- Closes the front of a camera pod and carries its window and lamp. One design serves the normal and the thermal camera; 400 a year.
- Datum: the tilt axis's height at the pod's centreline, measured in the end face.
- Pod end: 103 wide, from −56.6 to 60.6 high, upper corners R42, lower ones R10. M3 threads at (0, 54), (±44, −49). A thin rubber gasket lies between.
- Window: 60 in diameter, 3 thick, glass or germanium, centred at height 4.
- Lenses: up to 46 in diameter, centred behind the window.
- Lamp: M16 body with 12 of thread, a 22 bezel and a nut 4 thick and 22 across.
- Dusty rooms; wiped clean by hand.

The lamp settles the thickness: its 12 mm thread must pass the cap and fill a 4 mm nut, which leaves 8 mm. A flat 6061 plate of that thickness seats the window accurately and presses evenly on the gasket. I mill it, because 400 a year of a flat plate does not call for a die.

The window lies in a 60.4 mm recess, 3 mm deep, so it ends flush and wipes clean. Behind it a 50 mm opening clears the 46 mm lens and leaves a ledge about 5 mm wide for the adhesive.

The lamp's 16.5 mm hole is at height −40. That leaves nearly 3 mm between its bezel and the window's recess, while the nut behind stays inside the pod.

Three M3 screws sit in 3.2 mm counterbores, deep enough to sink their heads. The outline follows the pod's end, and its outer edge is rounded to 3 mm.

The model, in CadQuery:

```python
"""Pod front cap."""

import math
import cadquery as cq

PANEL_D = 16
POD_W = 103
POD_Z = (-56, 60)
POD_LEAN = 8
POD_TOP_R = 42
POD_FOOT_R = 10
POD_SCREWS, POD_CAP_T, POD_CAP_R = [(0, 53.5), (-44, -48.5), (44, -48.5)], 8, 3
LENS_Z = 4
WINDOW_D = 60
WINDOW_T = 3
POD_LAMP_Z = -40
CLEARANCE = {3: 3.4, 4: 4.5, 5: 5.5, 6: 6.6, 8: 9}


def cos(degrees):
    return math.cos(math.radians(degrees))


POD_CAP_SCREWS = [(x, z / cos(POD_LEAN)) for x, z in POD_SCREWS]
POD_STRETCH, POD_CAP_COUNTERBORE = 1 / cos(POD_LEAN), 3.2

low, high = POD_Z[0] * POD_STRETCH, POD_Z[1] * POD_STRETCH

cap = (
    cq.Workplane("XY")
    .center(0, (low + high) / 2)
    .rect(POD_W, high - low)
    .extrude(POD_CAP_T)
    .edges("|Z and >Y")
    .fillet(POD_TOP_R)
    .edges("|Z and <Y")
    .fillet(POD_FOOT_R)
    .faces(">Z")
    .edges()
    .fillet(POD_CAP_R)
)

# screws
cap = (
    cap.faces(">Z")
    .workplane(origin=(0, 0, 0))
    .pushPoints(POD_CAP_SCREWS)
    .cboreHole(CLEARANCE[3], 6, POD_CAP_COUNTERBORE)
)

# window
cap = (
    cap.faces(">Z")
    .workplane(origin=(0, LENS_Z, 0))
    .cboreHole(WINDOW_D - 10, WINDOW_D + 0.4, WINDOW_T)
)

# lamp
cap = (
    cap.faces(">Z")
    .workplane(origin=(0, POD_LAMP_Z, 0))
    .hole(PANEL_D + 0.5)
)

result = cap
```
